Close the front of a three-pole 200 A breaker; 12,000 a year, one per panelboard. In mm, X runs toward the bars, Y across, Z up from the seat.

The base, rim at Z 36, has rooms over X -72 to 55, Y ±49.3, parted at Y ±17.5 by walls with 2.6 tongues. End barriers rise to Z 60, with mounting screws at X -82 and 65, Y ±17.5.

An earthed panel, back at Z 78.5, has a window 92 x 96 about X 0. Handle: pivot (-6, 49), shield radius 32, grip 11 wide, swinging 30° toward the bars and 12° back.

Hold down 12 mm crossbar journals at (-24, 27.5) and arc chutes ending at Z 55. An 8 mm trip shaft turns at (-60, 36). Trip screws at Z 57, Y 0 and ±35, are set from the lug end under current. 10 kA arcs vent toward the bars, through baffles at X 53 to 54 that stand up to Z 71.8; hold these down too.

The latch's tongue, 1.5 thick and at Y -14.8 to -6.8, rests on the trip bar's ledge at Z 57; stop it when it has lifted 3° about (-32.6, 52.5). At the lug end the base has slots 18.8 wide at Y 0 and ±35: shut them down to the conductors, whose tops lie at Z 17.5, and clear the screw heads on these at X -76, 8 across and 3.5 high. Pilot holes for the cover's screws are in the end barriers at X -92.5 and 75.5, Y ±17.5.

Arcs burn right under this cover, so it is pressed from BMC, a thermoset that insulates and does not melt. The outer walls are 3 mm thick and drafted.

Two inner walls continue those of the base. Their edges are rebated to lap its tongues, which locates the cover and lengthens the surface path from pole to pole.

The face is 91 x 95 mm and leaves 0.5 mm all round in the window. A crown rises to Z 84.5 over the handle's mechanism. The throat clears the grip by 0.3 mm a side where it is narrowest, and its ends stop the handle.

Four screws hold the cover by ears on the end barriers, outside the pole rooms.

Posts and ribs reach down to keep the journals and chutes in place. Three 3 mm holes let a key reach the trip screws with the breaker closed. Openings up to Z 50 in the bar end let the gas out.

CAD program (build123d, mm):

```python
"""Main cover. A key reaches the trip screws over the lugs, so that the closed breaker is calibrated under current."""

from math import cos, radians, sin, tan
from build123d import *

CUT, SIDES = Mode.SUBTRACT, (-1, 1)
SHEET = 1.5
DRAFT = 0.6
MAIN_WINDOW = (96, 92)
RESET = 2
MAIN_W = 104.6
MAIN_PITCH = 35
MAIN_SPLIT, MAIN_SHOULDER, MAIN_FACE, MAIN_CROWN, MAIN_WALL = 36, 78, 81, 84.5, 3
MAIN_POLES = [k * MAIN_PITCH for k in (-1, 0, 1)]
MAIN_ROOM = (-72, 55)
MAIN_BARRIER = 60
MAIN_LAP = 2.6
HOOD_Z = 73.5
MAIN_BOLTS = [(x, s * MAIN_PITCH / 2) for x in (-82, 65) for s in SIDES]
MAIN_COVER_SCREWS = [(x, s * MAIN_PITCH / 2) for x in (-92.5, 75.5) for s in SIDES]
COVER_EAR_L, COVER_EAR_W, COVER_EAR_FLOOR, KEY_HOLE = 23, 13, 5, 3
CHUTE_BOSSES, LAP_SPAN = [(52.5, s * MAIN_PITCH / 2) for s in SIDES], (18, 19.8)
CONDUCTOR_Z, CONDUCTOR_W, CONDUCTOR_T = 13.5, 18, 4
CONDUCTOR_TOP = CONDUCTOR_Z + CONDUCTOR_T
BUS_SCREW, BIMETAL_SCREW, HEATER_SCREW = CONDUCTOR_SCREWS = (46, 0), (-60.5, 0), (-76, 0)
CROSSBAR_AXIS = (-24, 27.5)
JOURNAL_D = 12
YOKE_PIVOT, YOKE_ON, YOKE_OFF, KNOB_LEAN = (-6, 49), -23, 17, -7
KNOB_T = 10
KNOB_TAPER = 5
KNOB_W = 11
SHIELD_R = 32
MAIN_CRADLE_PIVOT = (8, 57)
MAIN_LATCH_PIVOT = (-32.6, 52.5)
TRIP_PIVOT = (-60, MAIN_SPLIT)
TRIP_SHAFT_D = 8
PROP_Y = -10.8
MAIN_LATCH_LIFT = 3
LATCH_STOP_X = (-58.3, -55.3)
GROUND_OFF = 0.05
TRIP_SCREW_Z = 21
CHEEK_TOP = 55
VENT_Z = 50


def front(y):
    """Sketch plane of x and z; it extrudes toward -y."""
    return Plane.XZ.offset(-y)


def plan(z):
    return Plane.XY.offset(z)


def flank(x):
    return Plane.YZ.offset(x)


def turned(point, angle, centre=(0, 0)):
    """A point given from a centre, turned about it."""
    c, s = cos(radians(angle)), sin(radians(angle))
    return centre[0] + c * point[0] - s * point[1], centre[1] + s * point[0] + c * point[1]


def rect(plane, x0, x1, y0, y1, radius=0):
    with BuildSketch(plane) as sketch, Locations(((x0 + x1) / 2, (y0 + y1) / 2)):
        if radius:
            RectangleRounded(abs(x1 - x0), abs(y1 - y0), radius)
        else:
            Rectangle(abs(x1 - x0), abs(y1 - y0))
    return sketch.sketch


def centred(plane, width, height, radius=0):
    return rect(plane, -width / 2, width / 2, -height / 2, height / 2, radius)


def discs(plane, diameter, centres=((0, 0),)):
    with BuildSketch(plane) as sketch, Locations(*centres):
        Circle(diameter / 2)
    return sketch.sketch


def drafted(sketch, amount, angle=DRAFT):
    """An extrusion whose walls lean in from the sketch by the draft angle."""
    solids = []
    for face in sketch.faces():
        pull = face.normal_at() * amount
        prism = Solid.extrude(face, pull)
        walls = [wall for wall in prism.faces() if abs(wall.normal_at().dot(pull.normalized())) < 0.01]
        solids.append(prism.draft(walls, Plane(face.center(), z_dir=pull), angle))
    return solids


COVER_ENDS, MAIN_CEILING = [x + s * MAIN_WALL for s, x in zip(SIDES, MAIN_ROOM)], MAIN_SHOULDER - MAIN_WALL
CONDUCTOR_SLOT, BEARING_SPAN = CONDUCTOR_W / 2 + 0.4, MAIN_PITCH / 2 + MAIN_WALL
LATCH_LEDGE = MAIN_CRADLE_PIVOT[1]


def main_rooms():
    """The three pole rooms at the parting, less the bosses that locate the chutes."""
    with BuildSketch(plan(MAIN_SPLIT)) as rooms:
        with Locations((sum(MAIN_ROOM) / 2, 0)):
            Rectangle(MAIN_ROOM[1] - MAIN_ROOM[0], MAIN_W - 2 * MAIN_WALL)
            with GridLocations(0, MAIN_PITCH, 1, 2):
                Rectangle(COVER_ENDS[1] - COVER_ENDS[0], MAIN_WALL, mode=CUT)
        with Locations(*CHUTE_BOSSES):
            Rectangle(8.4, 7, mode=CUT)
        fillet(rooms.vertices(), 1)
    return rooms.sketch


def wall_laps(play):
    """Tongues along the base's two inner walls, which locate the cover and lengthen the creepage path between the poles."""
    before, behind = (CROSSBAR_AXIS[0] + s * (JOURNAL_D / 2 + 0.3) for s in SIDES)
    with BuildPart() as laps:
        for start, end in ((MAIN_ROOM[0] + 2, before), (behind, CHUTE_BOSSES[0][0] - 5.4)):
            extrude(rect(plan(MAIN_SPLIT), start - play, end + play, LAP_SPAN[0] - play, LAP_SPAN[1]), MAIN_LAP + 2 * play)
        mirror(about=Plane.XZ)
    return laps.part


def knob_face(side, radius):
    """A point on one of the main handle's two tapered faces."""
    return turned((side * (KNOB_T / 2 - (radius - SHIELD_R) * tan(radians(KNOB_TAPER))), radius), KNOB_LEAN)


def throat(z):
    """The cover's opening at one height. Its ends stop the handle."""
    ends, side = [], KNOB_W / 2 + 0.3 + (z - HOOD_Z) * tan(radians(DRAFT))
    for s, angle in ((-1, YOKE_OFF + RESET), (1, YOKE_ON)):
        root_x, root_z = turned(knob_face(s, SHIELD_R), angle, YOKE_PIVOT)
        ends.append(root_x - (z - root_z) * tan(radians(angle + KNOB_LEAN + s * KNOB_TAPER)))
    return rect(plan(z), *ends, -side, side)


def cover_ears(reach):
    """Their plan on the base's barriers, out to this far from the cover's ends."""
    with BuildSketch(plan(MAIN_BARRIER)) as ears:
        with Locations(*[(wall + s * (reach / 2 - 1), 0) for s, wall in zip(SIDES, COVER_ENDS)]), GridLocations(0, MAIN_PITCH, 1, 2):
            Rectangle(reach + 2, COVER_EAR_W)
    return ears.sketch


def cover_block():
    """The outside of the cover, with what is cored from its face. Its screws lie outside the pole rooms, sunk 10.6 behind the dead front."""
    w, h = MAIN_WINDOW
    with BuildPart() as block:
        add(drafted(rect(plan(MAIN_SPLIT), *COVER_ENDS, -MAIN_W / 2, MAIN_W / 2, 1.5), MAIN_SHOULDER - MAIN_SPLIT))
        add(drafted(centred(plan(MAIN_SHOULDER), h - 1, w - 1, 1), MAIN_FACE - MAIN_SHOULDER, 2))
        add(drafted(centred(plan(MAIN_FACE), h - 2, 32, 1), MAIN_CROWN - MAIN_FACE, 8))
        loft([throat(HOOD_Z), throat(MAIN_CROWN)], mode=CUT)
        add(drafted(cover_ears(COVER_EAR_L), MAIN_SHOULDER - MAIN_BARRIER))
        add(drafted(cover_ears(0.4), MAIN_SPLIT - MAIN_BARRIER))
        for diameter, centres, floor in ((7.6, MAIN_BOLTS, 0), (3.7, MAIN_COVER_SCREWS, 0), (7.2, MAIN_COVER_SCREWS, COVER_EAR_FLOOR)):
            add(drafted(discs(plan(MAIN_BARRIER + floor), diameter, centres), MAIN_SHOULDER - MAIN_BARRIER, -DRAFT), mode=CUT)
    return block.part


def cover_moulding():
    h, (journal_x, journal_z), seat = MAIN_WINDOW[1], CROSSBAR_AXIS, JOURNAL_D / 2
    back_x, back_z = turned((0, LATCH_LEDGE - GROUND_OFF + SHEET - MAIN_LATCH_PIVOT[1]), -MAIN_LATCH_LIFT, MAIN_LATCH_PIVOT)
    latch_stop = back_z + (back_x - LATCH_STOP_X[0]) * tan(radians(MAIN_LATCH_LIFT))
    with BuildPart() as cover:
        add(cover_block())
        add(drafted(main_rooms(), MAIN_CEILING - MAIN_SPLIT), mode=CUT)
        for y, width, top in ((-32, 24, MAIN_FACE), (0, 28, MAIN_CROWN), (32, 24, MAIN_FACE)):
            add(drafted(rect(plan(MAIN_CEILING), 4.5 - h / 2, h / 2 - 4.5, y - width / 2, y + width / 2, 1), top - MAIN_WALL - MAIN_CEILING, 2), mode=CUT)
        with BuildPart():  # hood over the handle's shield
            add(drafted(rect(plan(MAIN_CROWN - MAIN_WALL), -22, 22, -9.5, 9.5, 1), HOOD_Z + MAIN_WALL - MAIN_CROWN))
            extrude(discs(front(0), 2 * SHIELD_R + 0.8, [YOKE_PIVOT]), 10, both=True, mode=CUT)
            loft([throat(HOOD_Z), throat(MAIN_CROWN)], mode=CUT)
        add(drafted(rect(plan(MAIN_CEILING), 43, 46, 2 - MAIN_W / 2, MAIN_W / 2 - 2), CHEEK_TOP + 0.2 - MAIN_CEILING))  # holds the chutes down
        add(drafted(rect(plan(latch_stop), *LATCH_STOP_X, -MAIN_PITCH / 2, PROP_Y + 2, 1), MAIN_CEILING - latch_stop, -DRAFT))  # stops the latch's tongue 1.4 over its ledge
        for y in MAIN_POLES:
            add(drafted(rect(plan(MAIN_SPLIT), COVER_ENDS[0] + 0.4, MAIN_ROOM[0] - 0.1, y - 9, y + 9), CONDUCTOR_TOP + 0.2 - MAIN_SPLIT))  # shuts the lug end
            add(drafted(centred(Plane((HEATER_SCREW[0], y, CONDUCTOR_TOP)), 9, 8.6), 3.8), mode=CUT)
            add(drafted(rect(plan(MAIN_SPLIT), 53, 60, y - CONDUCTOR_SLOT, y + CONDUCTOR_SLOT), VENT_Z - MAIN_SPLIT), mode=CUT)
        for s in SIDES:  # hold the crossbar's journals down
            extrude(rect(plan(MAIN_SPLIT), journal_x - seat, journal_x + seat, *(s * (MAIN_PITCH + k * MAIN_WALL) / 2 for k in SIDES)), journal_z + seat + 0.15 - MAIN_SPLIT)
        extrude(discs(front(0), TRIP_SHAFT_D + 0.3, [TRIP_PIVOT]), BEARING_SPAN, both=True, mode=CUT)
        for x, y in CHUTE_BOSSES:  # hold the baffles down
            extrude(rect(plan(MAIN_CEILING), x - 4.9, x + 4.9, y - 7, y + 7, 1), -MAIN_WALL)
        add(wall_laps(0.1), mode=CUT)
    return cover.part


with BuildPart() as cover:
    add(cover_moulding())
    extrude(discs(flank(COVER_ENDS[0]), KEY_HOLE, [(y, TRIP_PIVOT[1] + TRIP_SCREW_Z) for y in MAIN_POLES]), 2 * MAIN_WALL, mode=CUT)

result = cover.part
```
